A drone's landing leg hangs from a square arm by two of these fasteners.

1. The arm is an anodised tube, 10 x 10 mm. The part goes on over its end, before the motor is fitted, and must then hold its place without a hole in the tube.
2. The leg offers a tongue 4 mm thick, from the arm's underside down to 16 mm below the arm's middle. An M2.5 screw crosses it 12 mm below the arm's middle.
3. Along the arm, the leg leaves a slot 6.6 mm long for the part.
4. A hard landing pulls the tongue away from the arm with 180 N.
5. The leg must come off with a screwdriver and a spanner, and the part stays on the arm.
6. Any mould must be a plain two-half tool; 4,000 parts a year.

One screw can do both jobs if the part is a slit collar. Tightening it closes two ears by 0.7 mm, from a 4.7 mm gap onto the 4 mm tongue, and draws the collar onto the tube.

The bore is 10.1 mm square, with a 0.5 mm lead-in at both mouths so that it slides on easily. The walls are about 2.5 mm and the ears 3 mm thick. At 6 mm long, it has 0.3 mm of play at each side of the leg's slot.

Under 180 N each ear carries 90 N. The collar's side walls bend most: 90 N x 2.4 mm / 6 mm³ = 36 MPa, plus 6 MPa of tension, which glass-filled nylon bears.

Tightening bends the same walls harder. The tube stops each wall after 0.05 mm, and the ear then turns about the tube's lower edge, 7 mm above the screw: 0.3 mm / 7 mm = 0.043 rad. Over 11.3 mm of wall, that strains its faces by about 3 x 0.043 x 1.2 mm / 11.3 mm = 1.4%, or 75 MPa at 5.5 GPa. Nylon with 30% glass, once it has taken up moisture, breaks near 110 MPa, so the walls hold. A landing's pull bends them the other way there.

The mould opens along the arm's direction, so bore and slit need no slide. The 2.7 mm screw hole runs across the pull and is drilled in a jig.

The model, in CadQuery:

```python
"""Leg clip. A slit collar round the arm (z along it, y up from the arm's middle, so CLIP_SCREW_Z is measured along y); its screw draws the ears onto the leg's tongue and the collar onto the tube."""

import cadquery as cq

TUBE = 10
M25_CLEAR = 2.7
CLIP_W = 6
CLIP_WALL = 2.5
CLIP_DROP = 16
CLIP_SCREW_Z = -12
CLIP_SLIT = 4.7
CLIP_EAR = 3
CLIP_BORE, CLIP_LEAD_IN = TUBE + 0.1, 0.5

drilled = True

ears = cq.Workplane("XY").center(0, -CLIP_DROP / 2).rect(CLIP_SLIT + 2 * CLIP_EAR, CLIP_DROP).extrude(CLIP_W / 2, both=True)
bore = cq.Workplane("XY").rect(CLIP_BORE, CLIP_BORE).extrude(CLIP_W / 2, both=True)
slit = cq.Workplane("XY").center(0, -CLIP_DROP / 2).rect(CLIP_SLIT, CLIP_DROP).extrude(CLIP_W / 2, both=True)
lead_in = (
    cq.Workplane("XY")
    .workplane(offset=-CLIP_W / 2)
    .rect(CLIP_BORE + 2 * CLIP_LEAD_IN, CLIP_BORE + 2 * CLIP_LEAD_IN)
    .extrude(CLIP_LEAD_IN, taper=45)
)

clip = (
    cq.Workplane("XY")
    .box(TUBE + 2 * CLIP_WALL, TUBE + 2 * CLIP_WALL, CLIP_W)
    .edges("|Z")
    .fillet(CLIP_WALL)
    .union(ears)
    .cut(bore)
    .cut(slit)
    .cut(lead_in)
    .cut(lead_in.mirror("XY"))
)
if drilled:
    clip = clip.cut(cq.Workplane("YZ").center(CLIP_SCREW_Z, 0).circle(M25_CLEAR / 2).extrude(TUBE, both=True))

result = clip
```
